Spray liquid flows through this part from a tee to one nozzle on a crop-spraying drone; 12,000 are needed a year.

- It plugs into two facing sockets whose floors are 81 mm apart. From its floor, each socket has an 11.2 mm bore for 4.3 mm, an 18° cone, then a 12.1 mm guide to 14 mm.
- An 8.5 × 1.5 mm O-ring in each 11.2 mm bore makes the seal.
- A 2 mm pin crosses each socket 9 mm from its floor, with its axis 6 mm from the tube's axis. Both pins lie on the same side, and they must hold the part in and stop it turning.
- Flow is 0.55 L/min, at up to 3.5 bar.
- The liquid may be any common crop chemical. Assembly is by hand, and no ring may be cut.

Crop chemicals run through it, so it is PA6-GF30 and not metal. It is moulded lying down, with a slide entering each end. The slides also form the O-ring steps, so no mould seam crosses a seal.

Each end steps down to 8.8 mm for 3 mm. In the 11.2 mm bore this leaves 1.2 mm for a 1.5 mm ring, a squeeze of one fifth. A shoulder behind the ring stops it under pressure. The nose has an 18° lead, 1 mm long, with a rounded edge, so the ring slides on uncut.

Outside it is 12 mm. A half-round notch for each pin both holds and clocks the tube; 3.5 bar pushes with only 34 N.

The bore narrows from 5.6 mm at the ends to 4.8 mm in the middle, which is draft for the two slides. The liquid moves at about 0.5 m/s there.

The model, in CadQuery:

```python
"""Bar tube. Along z, with a lead-in and a step for an O-ring at each end, and a notch for each pin."""

import math
import cadquery as cq

NOZZLE_X = 106
BAR_D, BAR_BORE, BAR_START, BAR_END = 12, 5.6, 10, NOZZLE_X - 15
BAR_PLAY = 0.1
BAR_STEP_D = 8.8
BAR_STEP = 3
BAR_SEAT_D = 11.2
BAR_SEAT = 4.3
BAR_LEAD, BAR_LEAD_R, RING_LEAD_ANGLE = 1, 0.2, 18  # the O-ring is led onto the tube's end and into the socket's seat by cones to ISO 3601-2
BAR_SEAT_LEAD = (BAR_D + BAR_PLAY - BAR_SEAT_D) / 2 / math.tan(math.radians(RING_LEAD_ANGLE))
SPRING_PIN_D = 2
BAR_PIN = 9


def tan(angle):
    return math.tan(math.radians(angle))


half, step, pilot = (BAR_END - BAR_START) / 2, BAR_STEP_D / 2, (BAR_SEAT_D - BAR_PLAY) / 2
pin = cq.Workplane("XZ", origin=(BAR_D / 2, 0, BAR_PIN)).circle(SPRING_PIN_D / 2).extrude(BAR_D, both=True)

result = (
    cq.Workplane("XZ")
    .polyline([(BAR_BORE / 2, 0), (step - BAR_LEAD * tan(RING_LEAD_ANGLE), 0), (step, BAR_LEAD), (step, BAR_STEP), (pilot, BAR_STEP), (pilot, BAR_SEAT),
               (BAR_D / 2, BAR_SEAT + BAR_SEAT_LEAD + 0.2), (BAR_D / 2, half), (BAR_BORE / 2 - half * tan(0.55), half)])
    .close()
    .revolve(360, (0, 0, 0), (0, 1, 0))
    .edges("%CIRCLE")
    .filter(lambda e: e.Center().z < BAR_STEP / 2 and e.radius() > step - BAR_LEAD)
    .fillet(BAR_LEAD_R)
    .cut(pin)
    .mirror("XY", (0, 0, half), union=True)
)
```
